Sections of a pipe crawler are joined by hollow universal joints inside a rubber bellows. This part ties one end of such a joint to a section. z = 0 is the outer face of the section's collar; +z points into the joint.

- Collar: 50 mm bore from z −9.8 to 0, sealed by an O-ring 48 × 1. Four radial M3 screws at z −4.25, the first at 22.5°, reach to 21.3 mm from the axis.
- Inside the collar: the section's flat end at z −10, on which this part seats; a 32 mm locknut up to z −4; a 20 mm hollow shaft up to z −3.
- Harness plug: 16 mm flange, from z −2.7 to −0.2.
- Bellows cuff: 48.8 mm bore, over z 0 to 4.6, under a steel band.
- Cross ring: 30.8 mm across, centred at z 20, on two 5 mm pins along x.
- The next piece's lugs lie on y, from 15.5 to 21 mm off the axis, and end 5.5 mm past the cross. They swing 52° and must be stopped there.
- Pull 900 N; 80 a year.

The swinging lugs set the depth. At 52° their corner reaches 21 sin 52° + 5.5 cos 52° = 19.9 mm below the cross, so I mill a pocket down to 20.2 mm. Its floor is 2.5 mm thick and has a 16 mm hole for the plug.

Two lugs, 11 mm wide and 5.5 mm thick, carry the cross pins. Each takes 450 N, about 15 MPa beside the pin hole. On y, two pads 13 mm wide stop the other piece: their inner edges lie 19 mm off the axis and 11.8 mm below the cross, where the back of a lug arrives at 52°.

The skirt is 49.92 mm across and bored to 40 mm, which clears the locknut and leaves 5 mm of wall for the screws. Each of the four carries 225 N. One groove takes the O-ring, and a shallow one lets the band draw the cuff in.

It is turned from 6061 bar, its lugs and pocket are milled, and it is anodised.

The model, in OpenSCAD:

```openscad
// Yoke.

$fn = 192;
eps = 0.01;

RUN = 0.08;

// Corners of a groove in a profile that runs toward +z; the usual one takes an O-ring of 1 mm cord.
function groove(outside, root, low, width = 1.4) =
    [[outside, low], [root, low], [root, low + width], [outside, low + width]];

COLLAR_H = 8.5;
PILOT_H = 1.5;
CUFF_H = 5.5;
CUFF_GROOVE = [48.8, 1.3, 2];
YOKE_D = 50;
YOKE_BORE = 40;
WIRE_WAY = 16;
YOKE_SCREWS = [22.5, 112.5, 202.5, 292.5];
YOKE_SCREW_Z = -COLLAR_H / 2;
YOKE_SEAL_Z = -1.4;
YOKE_ROOM = 36;
CROSS_AT = 20;
CROSS_SWING = 52;  // an elbow of 1.5 diameters in the 120 mm bore asks for 49 degrees
LUG_D = 42;
LUG_GAP = 31;
LUG_W = 11;
LUG_H = 20.2;
STOP_W = 13;
STOP_R = 19;
STOP_H = round(100 * (LUG_D / 2 - STOP_R * cos(CROSS_SWING)) / sin(CROSS_SWING)) / 100;  // from the cross's middle
CROSS_PIN = 5;
CROSS_PRESS = 0.015;
YOKE_BASE = CROSS_AT - LUG_H;
YOKE_TOP = CROSS_AT + LUG_W / 2;
YOKE_END = -COLLAR_H - PILOT_H;
YOKE_UNDER = -2.7;

// Each corner: diameter, z and, where it has one, its chamfer.
YOKE = [
    [YOKE_BORE, YOKE_END, 0.4],
    [YOKE_D - RUN, YOKE_END, 0.6],
    each groove(YOKE_D - RUN, 48.4, YOKE_SEAL_Z - 0.7),
    each groove(YOKE_D - RUN, CUFF_GROOVE[0], CUFF_GROOVE[1], CUFF_GROOVE[2]),
    [YOKE_D - RUN, CUFF_H, 0.3],
    [LUG_D, CUFF_H],
    [LUG_D, YOKE_TOP],
    [WIRE_WAY, YOKE_TOP],
    [WIRE_WAY, YOKE_UNDER, 0.8],
    [YOKE_BORE, YOKE_UNDER]
];

function unit(v) = v / norm(v);
function corner(p) = [p[0] / 2, p[1]];

// The half section of a turned profile.
function section(profile) = [
    for (k = [0 : len(profile) - 1])
        let (
            n = len(profile),
            at = corner(profile[k]),
            size = len(profile[k]) > 2 ? profile[k][2] : 0,
            back = unit(corner(profile[(k + n - 1) % n]) - at),
            ahead = unit(corner(profile[(k + 1) % n]) - at)
        )
        each (size > 0 ? [at + back * size, at + ahead * size] : [at])
];

module turn(profile) {
    rotate_extrude() polygon(section(profile));
}

// A place on a round, with its z pointing outward.
module radial(angle, r, z) {
    rotate([0, 0, angle]) translate([r, 0, z]) rotate([0, 90, 0]) children();
}

module drilled(d, depth, lead_in = 0) {
    translate([0, 0, -depth]) cylinder(d = d, h = depth + eps);
    if (lead_in > 0)
        translate([0, 0, -lead_in])
            cylinder(r1 = d / 2, r2 = d / 2 + lead_in + eps, h = lead_in + eps);
}

// A round-ended bar.
module bar(start, end, width) {
    hull() {
        translate(start) circle(d = width);
        translate(end) circle(d = width);
    }
}

// Leaves two round-ended lugs on x, from the base to the pivot, with the holes for the cross's pins, and two stop pads on y.
module cut_lugs(base, pivot) {
    difference() {
        union() {
            rotate([90, 0, 90])
                linear_extrude(height = 60, center = true)
                    difference() {
                        translate([-30, base]) square([60, 30]);
                        bar([0, pivot - 30], [0, pivot], LUG_W);
                    }
            translate([-LUG_GAP / 2, -30, base]) cube([LUG_GAP, 60, 30]);
        }
        for (side = [-1, 1])
            translate([0, side * (STOP_R + 5), pivot - STOP_H - 15])
                cube([STOP_W, 10, 30], center = true);
    }
    for (a = [0, 180])
        radial(a, LUG_D / 2, pivot) drilled(CROSS_PIN - CROSS_PRESS, 8, 0.5);
}

module rectangle_rounded(x, y, r) {
    offset(r = r) square([x - 2 * r, y - 2 * r], center = true);
}

difference() {
    turn(YOKE);
    cut_lugs(CUFF_H, CROSS_AT);
    translate([0, 0, YOKE_BASE])
        linear_extrude(height = CUFF_H - YOKE_BASE + eps)
            rectangle_rounded(LUG_GAP, YOKE_ROOM, 6);
    for (a = YOKE_SCREWS)
        radial(a, YOKE_D / 2, YOKE_SCREW_Z) drilled(3, 7);
}
```
